CO2 from a drone's cartridge has to enter an airbag packed in a chamber below, and this piece joins the gas outlet to the bag. Its datum is the plane of the mounting bosses, on the outlet's axis: M2 threads open downward at ±11 and ±18 mm, and the outlet above is a 6.2 mm hole that ends 7.1 mm up, with a 6 × 1.5 mm O-ring in an 8.5 mm recess from 3.6 to 5.5 mm. The bag's sleeve, 36 mm inside and 0.3 mm thick, is held from outside by a band 5 mm wide, and the chamber is 51.8 mm wide. Gas at 57 bar arrives through a 1.7 mm orifice; it must not blow straight down, where the bag's relief valve sits on the same axis. Screws are reached from below, and 300 are needed a year.

Nearly all of it is round, so it is turned from 6061 bar; drilling adds the rest.

A 6 mm spigot, 6.7 mm long, enters the outlet and squeezes the O-ring's 1.5 mm cord to 1.25 mm. The plate is 1.4 mm thick and 47 mm across, which leaves 1.2 mm outside the screw holes and still fits the chamber.

Below it, a rim 35.9 mm across and 6 mm deep takes the sleeve and its 5 mm band. The screw heads lie just outside the band, so a driver passes beside the sleeve once it is on.

The 4 mm gas way ends blind in an 8 mm diffuser. One 3 mm cross hole gives two side ports, and no jet points at the valve. Together they open 14 mm² against the orifice's 2.3 mm², so the orifice still sets the flow.

The part in CadQuery (millimetres):

```python
"""Inlet flange. Its top face lies on z = 0 under the roof's bosses, and the bag's neck is sealed to its rim. The gas leaves the diffuser sideways, clear of the relief valve."""

import cadquery as cq

INLET_R = 18
FLANGE_GRID = (22, 36)
M2_CLEAR = 2.4
GAS_WAY = 4
FLANGE_D = 47
FLANGE_T = 1.4
FLANGE_SPIGOT = 6
SPIGOT_L = 6.7
SPOUT_D, SPOUT_BORE, SPOUT_L, DIFFUSER_D, DIFFUSER_L, PORT_D, PORT_Z = 2 * INLET_R - 0.1, 34, 6, 8, 12, 3, -9.5


def turned(outline):
    """A piece that is round about z, from its half section (radius, z)."""
    return cq.Workplane("XZ").polyline(outline).close().revolve(360, (0, 0, 0), (0, 1, 0))


rim, end, floor = -FLANGE_T - SPOUT_L, -FLANGE_T - DIFFUSER_L, PORT_Z - PORT_D / 2 - 0.3
flange = turned([(GAS_WAY / 2, SPIGOT_L), (GAS_WAY / 2, floor), (0, floor - 0.7), (0, end), (DIFFUSER_D / 2 - 1, end), (DIFFUSER_D / 2, end + 1), (DIFFUSER_D / 2, -FLANGE_T), (SPOUT_BORE / 2, -FLANGE_T),
                 (SPOUT_BORE / 2, rim), (SPOUT_D / 2 - 0.4, rim), (SPOUT_D / 2, rim + 0.4), (SPOUT_D / 2, -FLANGE_T), (FLANGE_D / 2, -FLANGE_T), (FLANGE_D / 2, 0),
                 (FLANGE_SPIGOT / 2, 0), (FLANGE_SPIGOT / 2, SPIGOT_L - 0.7), (FLANGE_SPIGOT / 2 - 0.3, SPIGOT_L)])
port = cq.Workplane("YZ").moveTo(0, PORT_Z).circle(PORT_D / 2).extrude((DIFFUSER_D + 1) / 2, both=True)

result = (
    flange.cut(port)
    .copyWorkplane(cq.Workplane("XY"))
    .rarray(*FLANGE_GRID, 2, 2)
    .hole(M2_CLEAR)
)
```
